- Middle section of a flameproof 110 mm servo motor: holds the stator, joins two end covers and sheds heat to air. 1,000 a year.
- Datum: front face and shaft axis. The covers' faces stand 109 mm apart.
- Front cover: spigot 91.97 mm, 13.7 long. Rear cover: spigot 99.97 mm, 13.7 long. Each needs over 9.5 mm of plain flame path, and has an O-ring beyond 10.5 mm.
- Cover screws: four M6 at each end on a 112 mm circle, the first 31.5° from horizontal. They enter 14 mm in front and 12 behind.
- Stator: steel, 98.1 mm across, from 26 to 94 mm. It has four 3 mm round notches, evenly spaced on a 96.5 mm circle from the horizontal. Its front winding end is 92.5 mm across and 9.5 long.
- Torque 18 N m, case at 105 °C, test pressure 37.5 bar.
- Keep 3 mm between screw holes and the inside.
- A nameplate, 36 mm wide and 70 long, and an oval seal label, 32 mm wide, are glued along the middle of the top, which must be flat there.
- Stay within 110 mm square, to 1 mm a side; a key must reach gearbox screws at the corners, on a 130 mm circle.

The outside is the same along its whole length, so I take a 6063 extrusion with ribs and corner channels in the profile. The channels start 35 mm from the middle and clear the gearbox screws.

All bores are turned in one chucking, which keeps the two covers in line: 92 mm in front, 95 round the winding's end, 98 for the stator and 100 behind. The step from 95 to 98 is the stator's stop.

The stator is 0.1 mm larger than its seat. At 105 °C aluminium outgrows steel by 0.097 mm there, so the shrink fit cannot be trusted with the torque. Two 3 mm holes, 27 deep from the rear, run through the stator's notches and take pins at 187 N each. They reach 49.75 mm from the axis, just inside the 50 mm radius of the rear flame path.

The M6 threads are 16 mm deep and leave 3 mm of wall to the 100 mm bore.

The part in CadQuery (millimetres):

```python
"""Housing."""

import math
import cadquery as cq

FRAME = 110
EDGE = 0.5
FLANGE_T = 18
HOUSING_L = 109
Z_HOUSING = FLANGE_T
Z_SHIELD = Z_HOUSING + HOUSING_L
TIE_PCD = 112
TIE_ANGLE = 31.5
TIE_THREAD = 16
PITCH = {3: 0.5, 4: 0.7, 6: 1, 20: 1.5, 25: 1.5}
DRILL_POINT = 140
SPIGOT_L = 13.7
MOUTH = 0.7
FRONT_BORE = 92
COIL_BORE = 95
STATOR_SEAT = 98
SHIELD_SEAT = 100
SEAT_L = SPIGOT_L + 0.2
CHANNEL, CHANNEL_FLOOR, CHANNEL_R = 35, 41, 6
SIDE_GROOVES, SIDE_FIRST, SIDE_PITCH, SIDE_W = 7, 6, 4, 2
TOP_GROOVES, TOP_FIRST, TOP_PITCH, TOP_W = 3, 21.5, 5, 3  # the underside is like the top
GROOVE_DEPTH, GROOVE_R, RIB_R = 2, 0.8, 0.5
SEAT_RELIEF_W, RELIEF_DEPTH, COIL_ROOM_L = 1.5, 0.3, 11
SHEET, SHEETS = 0.5, 136
STACK = SHEET * SHEETS
Z_STACK = 44
Z_STACK_END = Z_STACK + STACK
NOTCH_D = 3
NOTCH_PCD = 96.5
PIN_L = 12
Z_PINS = Z_STACK_END + 0.5
Z_PIN_FLOOR = Z_PINS - PIN_L - 0.5


def polar(radius, angle):
    return radius * math.cos(math.radians(angle)), radius * math.sin(math.radians(angle))


def circle_of(diameter, count, start=0):
    return [polar(diameter / 2, start + 360 * k / count) for k in range(count)]


def turned(profile):
    """A solid turned about Z from (diameter, z) points."""
    return cq.Workplane("XZ").polyline([(d / 2, z) for d, z in profile]).close().revolve(360, (0, 0), (0, 1))


def outline(points):
    """A closed outline through (x, y, corner radius) points."""
    wire = cq.Workplane("XY")
    for k, (x, y, radius) in enumerate(points):
        corner = cq.Vector(x, y)
        back = (cq.Vector(*points[k - 1][:2]) - corner).normalized()
        ahead = (cq.Vector(*points[(k + 1) % len(points)][:2]) - corner).normalized()
        half = back.getAngle(ahead) / 2
        start = corner + back * (radius / math.tan(half))
        middle = corner + (back + ahead).normalized() * (radius / math.sin(half) - radius)
        end = corner + ahead * (radius / math.tan(half))
        wire = wire.lineTo(start.x, start.y) if k else wire.moveTo(start.x, start.y)
        wire = wire.threePointArc((middle.x, middle.y), (end.x, end.y))
    return wire.close()


def drill_depth(d, thread):
    return thread + 1.6 * PITCH[d]


def drilled_hole(d, depth):
    """A blind hole that runs down from the origin."""
    return turned([(0, 0), (d, 0), (d, -depth), (0, -depth - d / 2 / math.tan(math.radians(DRILL_POINT / 2)))])


def tapped_hole(d, thread):
    return drilled_hole(d - PITCH[d], drill_depth(d, thread)).union(cq.Workplane("XY").circle(d / 2).extrude(-thread))


TIE_HOLES = circle_of(TIE_PCD, 4, TIE_ANGLE)
PIN_HOLES = circle_of(NOTCH_PCD, 2)


def grooves(count, first, pitch, width):
    """Ribs and grooves up one face, from its middle."""
    out, floor = FRAME / 2, FRAME / 2 - GROOVE_DEPTH
    points = []
    for k in range(count):
        low, high = first + k * pitch - width / 2, first + k * pitch + width / 2
        points += [(out, low, RIB_R), (floor, low, GROOVE_R), (floor, high, GROOVE_R), (out, high, RIB_R)]
    return points


CHANNEL_SIDE = [(FRAME / 2, CHANNEL, RIB_R), (CHANNEL_FLOOR, CHANNEL, CHANNEL_R)]
QUARTER = [*grooves(SIDE_GROOVES, SIDE_FIRST, SIDE_PITCH, SIDE_W), *CHANNEL_SIDE,
           *[(y, x, r) for x, y, r in [*grooves(TOP_GROOVES, TOP_FIRST, TOP_PITCH, TOP_W), *CHANNEL_SIDE][::-1]]]
UPPER_HALF = [*QUARTER, *[(-x, y, r) for x, y, r in QUARTER[::-1]]]
HOUSING_OUTLINE = [*UPPER_HALF, *[(-x, -y, r) for x, y, r in UPPER_HALF]]
STATOR_STOP, PIN_DEPTH = Z_STACK - Z_HOUSING, Z_SHIELD - Z_PIN_FLOOR
HOUSING_MOUTH = [(STATOR_SEAT, HOUSING_L - SEAT_L - EDGE), (STATOR_SEAT + 2 * EDGE, HOUSING_L - SEAT_L),
                 (SHIELD_SEAT, HOUSING_L - SEAT_L), (SHIELD_SEAT, HOUSING_L - MOUTH), (SHIELD_SEAT + 2 * MOUTH, HOUSING_L)]
COIL_ROOM = [(FRONT_BORE, STATOR_STOP - COIL_ROOM_L), (COIL_BORE, STATOR_STOP - COIL_ROOM_L), (COIL_BORE, STATOR_STOP)]

relief = STATOR_SEAT + 2 * RELIEF_DEPTH
bore = [(0, 0), (FRONT_BORE + 2 * MOUTH, 0), (FRONT_BORE, MOUTH), *COIL_ROOM, (relief, STATOR_STOP),
        (relief, STATOR_STOP + SEAT_RELIEF_W), (STATOR_SEAT, STATOR_STOP + SEAT_RELIEF_W), *HOUSING_MOUTH, (0, HOUSING_L)]
housing = outline(HOUSING_OUTLINE).extrude(HOUSING_L).cut(turned(bore))

pin_hole = drilled_hole(NOTCH_D, PIN_DEPTH)
for x, y in PIN_HOLES:
    housing = housing.cut(pin_hole.translate((x, y, HOUSING_L)))

tie_hole = tapped_hole(6, TIE_THREAD)
tie_hole_up = tie_hole.rotate((0, 0, 0), (1, 0, 0), 180)
for x, y in TIE_HOLES:
    housing = housing.cut(tie_hole.translate((x, y, HOUSING_L))).cut(tie_hole_up.translate((x, y, 0)))

result = housing
```
